This housing carries the turning head of a column-mounted lifting arm. Heights are from its underside.

- Below: it centres in a 210 mm bore and rests on the column flange at 12 mm. A flange ring of 219.3 mm bore is welded round it from 12 to 36 mm.
- Inside: two taper roller bearings, 100 x 150 x 32 mm, at 42 to 74 and 163 to 195 mm, thrusting toward each other. A shaft nut of 130 mm with a 140 mm tab washer sits under the lower one and needs a lock-nut socket with four lugs, put on from below.
- Top, at 199 mm: a brake disc and a neck with a 149.8 mm pilot, 3 mm deep, held by six M8 screws on a 166 mm circle, the first at 0 degrees.
- Underside: a cover on four M6 screws on a 195 mm circle, at 45 degrees.

The load is 6.2 kNm of tilting and 5 kN downward. We need 80 a year.

The bearings must stay in line under 6.2 kNm, so both seats belong in one piece. I turn it from S355 hollow bar, which welds to the flange ring, and grind the seats after welding.

The seats are 149.96 mm, a tight fit for the cups. Each cup bears on a shoulder where the bore narrows to 140 mm. Between the shoulders I open the bore to 203 mm from 86 to 151 mm, which leaves an 8 mm wall. Even there the full moment gives only 23 MPa, so the metal would be dead weight.

Under the lower seat the mouth widens to 180 mm for 40 mm, which leaves 25 mm round the nut for the socket. A hook spanner won't do: the nut lies 22 mm up inside, and the wall would stop the handle. The spigot is 209.5 mm, 12 mm long, and slips into the column. The upper seat runs on to the top face, so that the neck's pilot centres in the same bore as the bearing.

CAD program (FreeCAD, mm):

```python
"""Slew housing."""

import math
import FreeCAD as App
import Part
from FreeCAD import Vector

PITCH = {4: 0.7, 5: 0.8, 6: 1, 8: 1.25, 10: 1.5, 12: 1.75, 16: 2, 20: 1.5, 24: 1.5, 33: 1.5, 13.157: 1.337, 20.955: 1.814}
G14, G12 = 13.157, 20.955  # ISO 228 ports G1/4 and G1/2
CORE = {d: round(d - p, 1) for d, p in PITCH.items()} | {G14: 11.8, G12: 19}
CUP_FIT = 0.04
COLUMN_D = 219
COLUMN_WALL = 4.5
COLUMN_BORE = COLUMN_D - 2 * COLUMN_WALL
SLEW_D, SLEW_SPIGOT, SLEW_H = 219, 12, 199
SLEW_BEARING, SLEW_SEATS = (100, 150, 32), (42, 163)  # 32020 and its heights in the housing
SLEW_BORE, SLEW_RECESS_D, SLEW_RECESS = 140, 203, (86, 151)  # between the bearings
SLEW_MOUTH_D, SLEW_MOUTH = 180, 40  # under the lower bearing
SLEW_COVER_PCD = 195
NECK_PCD = 166

UP = Vector(0, 0, 1)
DOWN = Vector(0, 0, -1)


def sin(angle):
    return math.sin(math.radians(angle))


def cos(angle):
    return math.cos(math.radians(angle))


def tan(angle):
    return math.tan(math.radians(angle))


def half(points):
    """The half section of a turned piece, as radius and height. A third number chamfers that corner."""
    corners = [Vector(p[0], 0, p[1]) for p in points]
    outline = []
    for i, point in enumerate(points):
        corner = corners[i]
        if len(point) > 2:
            for other in (corners[i - 1], corners[(i + 1) % len(corners)]):
                outline.append(corner + (other - corner).normalize() * point[2])
        else:
            outline.append(corner)
    return Part.Face(Part.makePolygon(outline + outline[:1]))


def circle(pcd, count, start=0, z=0):
    return [Vector(pcd / 2 * cos(start + 360 * k / count), pcd / 2 * sin(start + 360 * k / count), z) for k in range(count)]


def holes(d, places, direction, depth):
    return [Part.makeCylinder(d / 2, depth, p, direction) for p in places]


def blind(d, places, direction, depth):
    """A drilled hole that ends in the drill's point."""
    tips = [Part.makeCone(d / 2, 0, d / 2 / tan(59), p + direction * depth, direction) for p in places]
    return holes(d, places, direction, depth) + tips


def tapped(d, places, direction, depth):
    """A blind thread, drilled three pitches deeper."""
    drilled = blind(CORE[d], places, direction, depth + math.ceil(3 * PITCH[d]))
    return drilled + holes(d, places, direction, depth)


seat, width = SLEW_BEARING[1] - CUP_FIT, SLEW_BEARING[2]
low, high = SLEW_SEATS[0] + width, SLEW_SEATS[1]
spigot = COLUMN_BORE / 2 - 0.25

section = half([(SLEW_MOUTH_D / 2, 0, 1), (spigot, 0, 1.5), (spigot, SLEW_SPIGOT), (SLEW_D / 2, SLEW_SPIGOT), (SLEW_D / 2, SLEW_H, 1),
                (seat / 2, SLEW_H, 1), (seat / 2, high), (SLEW_BORE / 2, high), (SLEW_BORE / 2, low), (seat / 2, low),
                (seat / 2, SLEW_MOUTH, 1), (SLEW_MOUTH_D / 2, SLEW_MOUTH)])
housing = section.revolve(Vector(0, 0, 0), UP, 360)
housing = housing.cut(Part.makeCylinder(SLEW_RECESS_D / 2, SLEW_RECESS[1] - SLEW_RECESS[0], Vector(0, 0, SLEW_RECESS[0])))
housing = housing.cut(tapped(8, circle(NECK_PCD, 6, z=SLEW_H), DOWN, 16))
housing = housing.cut(tapped(6, circle(SLEW_COVER_PCD, 4, 45), UP, 14))

result = housing.removeSplitter()
Part.show(result)
```
